Two long pipes link the poles of an outdoor switch. Each is turned about its own axis to adjust its length, and needs a threaded end; this is the right-hand one.

Requirements, measured from the pipe's end face, outward positive:

- Pipe Ø27 x 3 mm. A Ø10 cross hole, centred 25 mm inside the end, must stay open for draining. The joint is permanent.
- A right-hand M16 nut sits from 46 to 62 mm, with a lock nut 14.8 mm high on its pipe side.
- The nut must be able to shift at least 15 mm either way and keep its full thread.
- Free room: up to 120 mm from the pipe's end.
- Load: 400 N, push or pull, along a line 15 mm beside the axis.
- Outdoors, in rain and frost.
- Yearly need: 600.

Turning gives all three diameters in line, and S235 welds readily to the pipe. A spigot of Ø20.7 fits the 21 mm bore and centres the stud. It is 15 mm long, which stops 5 mm short of the drain hole's edge. Next comes a collar of Ø25, 6 mm long: it butts on the pipe's end, and being 2 mm smaller than the pipe it leaves a step for the weld.

The M16 end reaches to 86 mm, 24 past the nut. The thread starts 10 mm from the pipe, 21 short of the lock nut. That gives at least 20 mm of adjustment each way, against the 15 asked.

The offset load bends the thread: 400 N × 15 mm = 6 N·m on a core of 13.5 mm is about 25 MPa, low for this steel. Both ends have 1.5 mm chamfers. The stud is hot-dip galvanised with its pipe, thread and all. Thick zinc would clog the thread, so it is brushed while the zinc is still liquid, and both nuts are tapped oversize after their own galvanising.

The model, in build123d:

```python
"""Rod stud."""

from build123d import *

POLE_PITCH = 1200
WELD_PLAY = 0.3
THREAD_EDGE = 1.5
ROD_D = 16
ROD_TIP_AT = 64
ROD_THREAD_L = 80
PHASE_PIPE_D, PHASE_PIPE_WALL, PHASE_PIPE_L, STUD_D, STUD_SPIGOT_L = 27, 3, 900, 25, 15
STUD_L = (POLE_PITCH - PHASE_PIPE_L) / 2 - ROD_TIP_AT


def half_section(*points):
    """Half the section of a turned piece, as (radius, z)."""
    with BuildSketch(Plane.XZ) as section:
        with BuildLine():
            Polyline(*points, close=True)
        make_face()
    return section.sketch


def steps_section(z, *steps, bore=0):
    """Half the section of a stepped shaft that starts at z; each step is (diameter, z of its end), and a cone has two diameters."""
    points = [(bore / 2, z)]
    for *ds, end in steps:
        points += [(ds[0] / 2, points[-1][1]), (ds[-1] / 2, end)]
    return half_section(*dict.fromkeys(points), (bore / 2, points[-1][1]))


def ends_of(builder, axis=Axis.Z):
    """The edges of the two end faces."""
    groups = builder.edges().group_by(axis)
    return groups[0] + groups[-1]


with BuildPart() as p:
    revolve(steps_section(-STUD_SPIGOT_L, (PHASE_PIPE_D - 2 * PHASE_PIPE_WALL - WELD_PLAY, 0), (STUD_D, STUD_L - ROD_THREAD_L), (ROD_D, STUD_L)), Axis.Z)
    chamfer(ends_of(p), THREAD_EDGE)

result = p.part
```
